Two corners of a wheeled reel winder need a piece that joins the castor to the frame and also takes a floor bolt; that makes 400 a year. Measure from the frame's outer corner. Above the piece, two 55 mm wide steel tubes meet at right angles, flush with the outer edges. Below it, 65 mm above the floor, sits a castor plate of 67 x 50 x 2.5 mm, centred 35 mm from both edges, with four 6.6 mm holes at 52 x 35 mm. At one corner the plate's long side lies along the machine, at the other across it.

The M20 floor bolt stands 77 mm from both edges, inside the corner. Its head is 30 mm across flats and just touches the piece from above.

At peak pull the line lifts each bolted corner with (1,900 x 0.815 - 1,010 x 0.39) / 0.733 / 2 = 790 N. I estimate 2.3 kN sideways on the worse bolt, still to be tested.

The piece is a castor seat and a hold-down in one. I laser-cut it from 10 mm S235 plate, since the ear makes an outline that a saw can't follow, and weld it under the tubes.

The seat is 70 mm square, so the 67 mm castor plate fits on it. Four M6 threads at 52 x 35 mm take the castor, and a 12 mm screw through its plate stops short of the tube. The ear runs out along the diagonal, so the same piece, turned 90 degrees, suits both corners.

The ear is 50 mm wide with a 22 mm hole for the M20 bolt. The hole's centre is 22 mm from each tube, which clears the head's 17.3 mm corners. The lift acts 31 mm from the tubes' inner corner: 790 x 31 / (50 x 10² / 6) = 29 MPa. The sideways force presses on the hole with 2,300 / (20 x 10) = 12 MPa. An 8 mm radius eases each root of the ear.

The model, in build123d:

```python
"""Anchor pad. A castor pad with an ear toward +x +y, into the frame.

The origin is the middle of the seat's underside, 35 mm in from both outer edges of the frame; the tubes lie toward +z.
"""

from build123d import *

PAD_L = 70
PAD_T = 10
PAD_SCREW = 6
ANCHOR_HOLE, ANCHOR_IN, ANCHOR_EAR_W, ANCHOR_EAR_ROOT = 22, 77, 50, 8  # the ear takes an M20 floor bolt, 77 in from both outer edges of the frame
CASTOR_HOLES = (52, 35)

reach = ANCHOR_IN - PAD_L / 2
with BuildPart() as pad:
    with BuildSketch() as plate:
        Rectangle(PAD_L, PAD_L)
        SlotCenterPoint((reach / 2, reach / 2), (reach, reach), ANCHOR_EAR_W)
        fillet(plate.vertices().sort_by_distance((0, 0, 0))[:2], ANCHOR_EAR_ROOT)
    extrude(amount=PAD_T)
    with Locations((reach, reach)):
        Hole(ANCHOR_HOLE / 2)
    with GridLocations(*CASTOR_HOLES, 2, 2):
        Hole(PAD_SCREW / 2)  # M6

result = pad.part
```
